In a robot joint, a three-armed brake star sits on the motor shaft and must slip when the brake catches it at speed. You design the sleeve that carries the star. Four per arm, 8,000 a year.

Measure from the rotor's rear face, backward along the shaft. The shaft is 17.52 mm across here. A wave spring, 22.5 mm inside and 27 mm outside, bears on the rotor and gives 200 N at a length of 6 mm. It presses on the star, which is 1.5 mm thick with a 22 mm bore. The star has to slip at about 0.74 Nm, with friction of 0.15 on both faces.

At 9 mm a fixed plate begins, with a hole of 23 mm round the shaft. At 11 mm the inner ring of a 17 x 26 mm ball bearing needs a shoulder. Some grease mist is possible.

Three jobs fall on one short turning: centring the star, backing it against the spring, and setting the bearing's place. C45 suits the rubbing face and the press fit.

The 17.5 mm bore is pressed on the shaft until the sleeve meets the rotor. That contact fixes the spring's length at 6 mm, and with it the slip torque, with nothing to adjust. The seat is 21.75 mm across, so the star turns with 0.25 mm of play.

Behind it stands a collar 27 mm across and 1 mm thick, as wide as the spring. The star rubs between radii of 11 and 13.5 mm: 2 x 0.15 x 200 x 0.01225 = 0.74 Nm. The collar ends 0.5 mm before the fixed plate.

A nose 19.5 mm across passes through the plate's hole to 11 mm, where its end is the bearing's shoulder. Bore, seat and friction face are turned in one chucking, so the star is clamped squarely.

The part in OpenSCAD (millimetres):

```openscad
// Large star sleeve. Pressed on the shaft up to the rotor, which sets the clutch spring's length; its nose is the rear bearing's shoulder.
// z = 0 is the joint's gap: the rotor's rear face lies at z = -55, and backward is -Z.

$fn = 96;

wave_t = 1;
star_t = 1.5;
star_bore = 22;
star_play = 0.25;
clutch_d = 27;
clutch_collar = 1;
rear_bearing_bore = 17;
winding = 4.5;

stack_back = -55;
star_front = stack_back - winding - 1.5;
plate_front = star_front - star_t - 1.5;
rear_front = plate_front - 1 - wave_t;
sleeve_bore = rear_bearing_bore + 0.5;

module star_sleeve_profile() {
    bore = sleeve_bore / 2;
    seat = (star_bore - star_play) / 2;
    nose = sleeve_bore / 2 + 1;
    face = star_front - star_t;
    collar = clutch_d / 2;
    collar_back = face - clutch_collar;

    bore_c = 0.2;
    seat_c = 0.3;
    collar_c = 0.2;
    nose_c = 0.15;

    polygon([
        [bore, stack_back - bore_c],
        [bore + bore_c, stack_back],
        [seat - seat_c, stack_back],
        [seat, stack_back - seat_c],
        [seat, face],
        [collar - collar_c, face],
        [collar, face - collar_c],
        [collar, collar_back + collar_c],
        [collar - collar_c, collar_back],
        [nose, collar_back],
        [nose, rear_front + nose_c],
        [nose - nose_c, rear_front],
        [bore + nose_c, rear_front],
        [bore, rear_front + nose_c]
    ]);
}

rotate_extrude()
    star_sleeve_profile();
```
